This part joins a servomotor to the strain wave reducer above it, and both to a pedestal's head plate. Datum: the seat in the head plate, with the common axis vertical.

- Head plate: 114 mm seat, 90 mm bore through the 7 mm below it, eighteen M4 threads on a 104 mm circle.
- Reducer: 112 mm across, with eighteen matching through holes and an 86 mm locating recess 3 mm deep. Long screws pass through it into the head plate.
- Motor, hanging below: 50 mm pilot 3 mm high, four M5 screws on a 70 mm circle, 14 mm shaft 30 mm long. The shaft must enter the reducer's hub by 14 mm; the hub starts level with the reducer's underside.

The reducer is greased, and no grease may reach the motor or leak out. The joint carries 260 Nm of tilting and 200 Nm of torque. We build 300 a year.

The shaft fixes the height: 30 mm less 14 mm in the hub puts the motor's face 16 mm below the reducer. Nearly every working surface is round and must be concentric, so I turn the part from a 6061 disc and add the screw holes and O-ring groove on the mill.

A 6 mm flange of 112 mm is clamped between reducer and head plate, so the eighteen long screws hold all three. Below it an 89.97 mm land locates in the 90 mm bore; above it an 85.97 mm rim, 2.5 mm high, locates the reducer.

Grease is stopped in two places. A 24 x 7 mm seat takes a shaft seal, and a groove 1.5 mm deep takes a 2 mm O-ring between the rim and the screw circle. The motor's four M5 threads are blind. Their drillings end 1.8 mm below the grease space, and need a flat-bottomed drill: an ordinary 118° point would go 1.3 mm deeper and leave only 0.5 mm.

The model, in CadQuery:

```python
"""Motor adapter."""

import cadquery as cq

PITCH = {3: 0.5, 4: 0.7, 5: 0.8, 6: 1, 8: 1.25, 10: 1.5, 12: 1.75}
CORE = {3: 2.5, 4: 3.3, 5: 4.2, 6: 5, 8: 6.8, 10: 8.5}
CLEAR = {3: 3.4, 4: 4.5, 5: 5.5, 6: 6.6, 8: 9, 10: 11, 12: 13.5}
LEAD_IN = 0.5
MOTOR_PILOT = 50
MOTOR_PCD = 70
HEAD_BORE = 90
UNIT_D = 112
UNIT_PCD = 104
UNIT_SCREWS = 18
UNIT_PILOT = 86
ADAPTER_H, ADAPTER_FLANGE, ADAPTER_NECK, ADAPTER_RIM, ADAPTER_FLOOR, SEAL_D, SEAL_H, ORING_D, ORING_CORD = 16, 6, 82, 2.5, 14.5, 24, 7, 90, 2


def turned(*profile):
    """Revolves a profile of (diameter, z) about z."""
    return cq.Workplane("XZ").polyline([(d / 2, z) for d, z in profile]).close().revolve(360, (0, 0), (0, 1))


def tapped(m, pcd, count, start, depth):
    """A blind thread, drilled three pitches deeper."""
    thread = cq.Workplane("XY").polarArray(pcd / 2, start, 360, count).circle(m / 2).extrude(depth)
    core = cq.Workplane("XY").polarArray(pcd / 2, start, 360, count).circle(CORE[m] / 2).extrude(depth + 3 * PITCH[m])
    return thread.union(core)


def make_motor_adapter():
    """Lies between the head plate's seat and the reducer, piloted in both. z = 0 is the motor's face, 10 mm below the seat."""
    neck, rim, pilot, spigot, c = ADAPTER_H - ADAPTER_FLANGE, ADAPTER_H + ADAPTER_RIM, HEAD_BORE - 0.03, UNIT_PILOT - 0.03, LEAD_IN
    body = turned(
        (MOTOR_PILOT + 2 * c, 0), (ADAPTER_NECK - 2 * c, 0), (ADAPTER_NECK, c), (ADAPTER_NECK, neck - 4), (pilot - 2 * c, neck - 4), (pilot, neck - 4 + c), (pilot, neck),
        (UNIT_D, neck), (UNIT_D, ADAPTER_H), (spigot, ADAPTER_H), (spigot, rim - c), (spigot - 2 * c, rim), (80, rim), (80, ADAPTER_FLOOR),
        (SEAL_D + 2 * c, ADAPTER_FLOOR), (SEAL_D, ADAPTER_FLOOR - c), (SEAL_D, ADAPTER_FLOOR - SEAL_H), (20, ADAPTER_FLOOR - SEAL_H), (20, 3.5), (MOTOR_PILOT, 3.5), (MOTOR_PILOT, c),
    )
    top = cq.Workplane("XY", origin=(0, 0, ADAPTER_H))
    # O-ring groove
    groove = top.circle(ORING_D / 2 + 2.5).circle(ORING_D / 2 - 0.3).extrude(-0.75 * ORING_CORD)
    unit_holes = (
        cq.Workplane("XY", origin=(0, 0, ADAPTER_H))
        .polarArray(UNIT_PCD / 2, 90, 360, UNIT_SCREWS)
        .circle(CLEAR[4] / 2)
        .extrude(-ADAPTER_FLANGE)
    )
    motor_holes = tapped(5, MOTOR_PCD, 4, 45, 10.3)
    return body.cut(groove).cut(unit_holes).cut(motor_holes)


result = make_motor_adapter()
```
